Between a robot vacuum's suction duct and its fan we need a soft joint that seals and keeps the fan's hum out of the duct. The duct's top is flat, with a round hole of 32 mm. The fan's flat underside lies 2 mm above it, on the same axis; it is 48 mm in diameter, with an inlet of 30 mm. Two screws hold the fan at that height, through ears 2 mm thick onto bosses 9 mm high on the duct's top, so the joint carries no weight.

It must hold 2.2 kPa of suction for the life of the product, in dusty air at room temperature or somewhat above, while the fan turns at 15,000 rpm. The assembler places it by hand before the fan goes in. 100,000 a year.

A flat ring of soft closed-celled foam seals the joint, and needs only a cutting die; open cells would let air through. It is 3 mm thick and squeezed to the 2 mm gap. A third of squeeze takes up unevenness in both mouldings, yet leaves the foam soft enough to damp the hum.

The bore is 32 mm, equal to the duct's hole and 1 mm outside the fan's inlet all round, so no foam hangs in the air stream. The outside is 46 mm, 1 mm within the fan's face all round, so the ring may be placed a little off centre.

That leaves a sealing width of 7 mm. Suction pulls the ring inward with 0.0022 N/mm² on its 2 mm edge, which is little against the friction of so broad a face.

The ring alone does not keep the hum out: if the screws clamped the fan hard to the duct's bosses, the hum would go round the foam. So each ear is held in a grommet of soft silicone, about 20 Shore A, in an 8 mm hole, with a 2 mm flange above and below. A flanged steel sleeve, 4 mm in diameter and 6 mm long under its flange, takes the screw, which is 13 mm long. The fan's maker is asked for ears 11 mm across with these holes, and the duct's designer for bosses 11 mm across and 6.7 mm high. That is 2 mm lower for the grommet's flange, and 0.3 mm for the lift of the squeezed ring, so the gap stays 2 mm.

Each grommet has a stiffness of about 25 N/mm. The foam presses with some 0.02 N/mm² on 858 mm², or 17 N, and so lifts the fan by 17 / 50 = 0.3 mm. The ring itself adds up to 30 N/mm. On 80 N/mm in all, the fan's 130 g swings 125 times a second, half as often as the fan turns, and about a third of its shaking gets through. Flanges of 1 mm would be some four times as stiff up and down, and the fan would ring close to its own speed.

With both ears 21 mm to the same side of the fan's axis, the squeezed foam would tip the fan on its soft grommets, and could open the seal at the far side. So the fan's maker is also asked to put the ear away from the outlet straight across the axis from the other, and the duct's designer to carry its boss on a tab of the duct's top. How much hum the grommets still let through, at 250 turns a second, is to be measured on the first fans.

The model, in CadQuery, has only the foam ring; the grommets and ears belong to the fan, and the bosses to the duct:

```python
"""Fan seat."""

import cadquery as cq

outer = 46
bore = 32
height = 3

result = cq.Workplane("XY").circle(outer / 2).circle(bore / 2).extrude(height)
```
